Extruded tubes vary, and a telescopic arm should slide with 0.1 to 0.2 mm of play. The fitter measures each pair of tubes and packs out the guide pads.
- Pad above: 51 × 8 mm, 2.0 mm thick, with two pegs of 4.1 mm diameter, 30 mm apart on its centre line, that pass through into the tube.
- Gap between tube and opposite rib: 3.0 mm nominal. Thicknesses from 0.3 to 1.5 mm must be on hand.
- Load: up to 450 N, pressed flat.
- The pegs stop it from sliding out.
- Closed in and dry for the most part, against anodised aluminium.
- Fitted: 120 a year, plus the spare thicknesses.

Adjusting by sheet thickness needs no machining at the bench: the fitter picks a shim and presses the pad on. Every thickness uses the same laser path, so a full set costs little more than one size.

The nominal shim is 0.91 mm. With the 2.0 mm pad it fills 2.91 of 3.0 mm and leaves 0.09 mm. The guide pad on the tube's opposite side leaves as much, so the play is 0.18 mm in all, near the loose end of the 0.1 to 0.2 mm wanted; wider tubes take a thicker sheet. I use 5052-H32, which suits the aluminium tube in the damp.

The outline is the pad's own, 51 × 8 mm, so the pad is backed all over. Its holes are 4.4 mm, wide enough for the pegs to pass without rubbing, with 1.8 mm of metal left beside them. Pressed flat, the sheet bears about 1 MPa.

The part in build123d (millimetres):

```python
"""Rib shim."""

import math
from build123d import *

PAD_PEGS = 30
SHIM_T = 0.91
RIB_PAD = (51, 8, 2)
RIB_PEG = 4
ADD, CUT = Mode.ADD, Mode.SUBTRACT


def sin(degrees):
    return math.sin(math.radians(degrees))


def cos(degrees):
    return math.cos(math.radians(degrees))


def polar(radius, angle, centre=(0, 0)):
    return centre[0] + radius * cos(angle), centre[1] + radius * sin(angle)


def ring(pcd, count, start=0, centre=(0, 0)):
    return [polar(pcd / 2, start + k * 360 / count, centre) for k in range(count)]


def corners(x, y, centre=(0, 0)):
    return [(centre[0] + a * x, centre[1] + b * y) for a, b in ((1, 1), (-1, 1), (-1, -1), (1, -1))]


def top(points, z):
    """Places on a face that looks up."""
    return [Location((x, y, z)) for x, y in points]


def outline(*points, r=0):
    """A polygon with rounded corners: (x, y), or (x, y, radius)."""
    ends = []
    for k, point in enumerate(points):
        here, radius = Vector(point[:2]), point[2] if len(point) > 2 else r
        back, on = [(Vector(points[i % len(points)][:2]) - here).normalized() for i in (k - 1, k + 1)]
        half = back.get_angle(on) / 2
        cut = radius * cos(half) / sin(half)
        ends.append((here + back * cut, here + (back + on).normalized() * (radius / sin(half) - radius), here + on * cut))
    edges = []
    for (start, middle, end), following in zip(ends, ends[1:] + ends[:1]):
        if (start - end).length > 1e-6:
            edges.append(Edge.make_three_point_arc(start, middle, end))
        if (end - following[0]).length > 1e-6:
            edges.append(Edge.make_line(end, following[0]))
    face = Face(Wire(edges))
    return face if face.normal_at().Z > 0 else -face


def plate(length, width, r=0, centre=(0, 0)):
    return outline(*corners(length / 2, width / 2, centre), r=r)


def layer(face, z0, z1, mode=ADD, plane=Plane.XY):
    """Extrudes a sketch from one height to another."""
    extrude(face.moved(plane.location * Location((0, 0, z0))), amount=z1 - z0, dir=plane.z_dir, mode=mode)


def contour(profile):
    """Points (diameter, z) of a turned profile; a third number chamfers that corner."""
    points = []
    for k, (d, z, *bevel) in enumerate(profile):
        for other in (profile[k - 1], profile[(k + 1) % len(profile)]) if bevel else ():
            length = math.hypot((other[0] - d) / 2, other[1] - z)
            points.append((d + (other[0] - d) * bevel[0] / length, z + (other[1] - z) * bevel[0] / length))
        points += [] if bevel else [(d, z)]
    return points


def half_section(profile):
    return Face(Wire.make_polygon([(d / 2, 0, z) for d, z in contour(profile)]))


def holes(places, *steps, lead=0):
    """Stepped holes (diameter, depth) at the places, with a chamfer at the mouth."""
    profile, z = [(0, 0), (steps[0][0] + 2 * lead, 0)], lead
    for d, depth in steps:
        profile += [(d, -z), (d, -depth)] if z else [(d, -depth)]
        z = depth
    with Locations(*places):
        add(Solid.revolve(half_section(profile + [(0, -z)]), 360, Axis.Z), mode=CUT)


size = RIB_PAD
peg_d = RIB_PEG

with BuildPart() as shim:
    layer(plate(*size[:2], 2), 0, SHIM_T)
    holes(top(ring(PAD_PEGS, 2), SHIM_T), (peg_d + 0.4, SHIM_T))

result = shim.part
```
